Two lengths of hollow ceiling rail meet end to end, and an inspection robot's wheels roll over the joint. This part joins them from inside and keeps their running flanges level while the rail grows and shrinks.

Datum: middle of the joint, on the inner face of the lower flange; y runs along the rail.

- Rail ends lie at y = ±0.5 mm; each length must be free to move 1 mm either way.
- The cavity is 33 mm wide, with 2 mm corner radii.
- First length: two countersunk M6 screws come up through the flange at y = −25.5 and −65.5.
- Second length: a slider is screwed down there. Its tongue is 12 mm wide, 52 mm long with round ends, 12.1 mm tall and centred at y = 45.5. Its cap, 25 × 56 mm, overhangs the tongue.
- Load at the joint: 300 N, up or down.
- Damp tunnel air, up to 40 °C.
- 60 a year.

The bar has to be fixed in one rail, slide in the other, and still hold both flanges at one height. So its thickness matters most: 12 mm beside a 12.1 mm tongue leaves 0.1 mm of play, and the slider's cap can't clamp it.

I saw it from aluminium 6061 flat bar, 25 × 170 mm, which leaves 4 mm each side in the cavity and clears the corner radii. One set-up on the mill faces it to thickness and cuts the slot and the two M6 threads. Anodising gives it a hard skin to slide on.

The slot is 12.1 mm wide, and its end centres are 42 mm apart against the tongue's 40, which gives the 1 mm each way. Beside it 6.45 mm of metal remains on each side. Even 300 N at a 65 mm lever gives 19.5 N m over 310 mm³, or 63 MPa.

The model, in FreeCAD:

```python
"""Splice bar."""

import FreeCAD as App
import Part
from FreeCAD import Vector

RAIL_GAP = 1  # at each splice, which slides as far each way; a length grows 0.55 in 20 K
SPLICE, SPLICE_HOLES = (25, 170, 12), (25, 65)  # a bar inside the web, and its screws from each rail end
SLIDER_W = 12
SLIDER_PLAY = 0.1


def slot(x, y, pitch, width, height):
    """An upright slot along y, centred on x, y, with its base at z = 0."""
    r = width / 2
    y0, y1 = y - pitch / 2, y + pitch / 2
    a, b = Vector(x + r, y0, 0), Vector(x + r, y1, 0)
    c, d = Vector(x - r, y1, 0), Vector(x - r, y0, 0)
    wire = Part.Wire([
        Part.LineSegment(a, b).toShape(),
        Part.Arc(b, Vector(x, y1 + r, 0), c).toShape(),
        Part.LineSegment(c, d).toShape(),
        Part.Arc(d, Vector(x, y0 - r, 0), a).toShape(),
    ])
    return Part.Face(wire).extrude(Vector(0, 0, height))


SPLICE_SCREWS = [(0, side * (y + RAIL_GAP / 2)) for side in (-1, 1) for y in SPLICE_HOLES]
SLIDER_Y, SLIDER_PITCH = (sum(SPLICE_HOLES) + RAIL_GAP) / 2, SPLICE_HOLES[1] - SPLICE_HOLES[0]

bar = Part.makeBox(*SPLICE, Vector(-SPLICE[0] / 2, -SPLICE[1] / 2, 0))
for x, y in SPLICE_SCREWS[:2]:
    bar = bar.cut(Part.makeCylinder(6 / 2, SPLICE[2], Vector(x, y, 0)))
bar = bar.cut(slot(0, SLIDER_Y, SLIDER_PITCH + 2 * RAIL_GAP, SLIDER_W + SLIDER_PLAY, SPLICE[2]))

result = bar
Part.show(result)
```
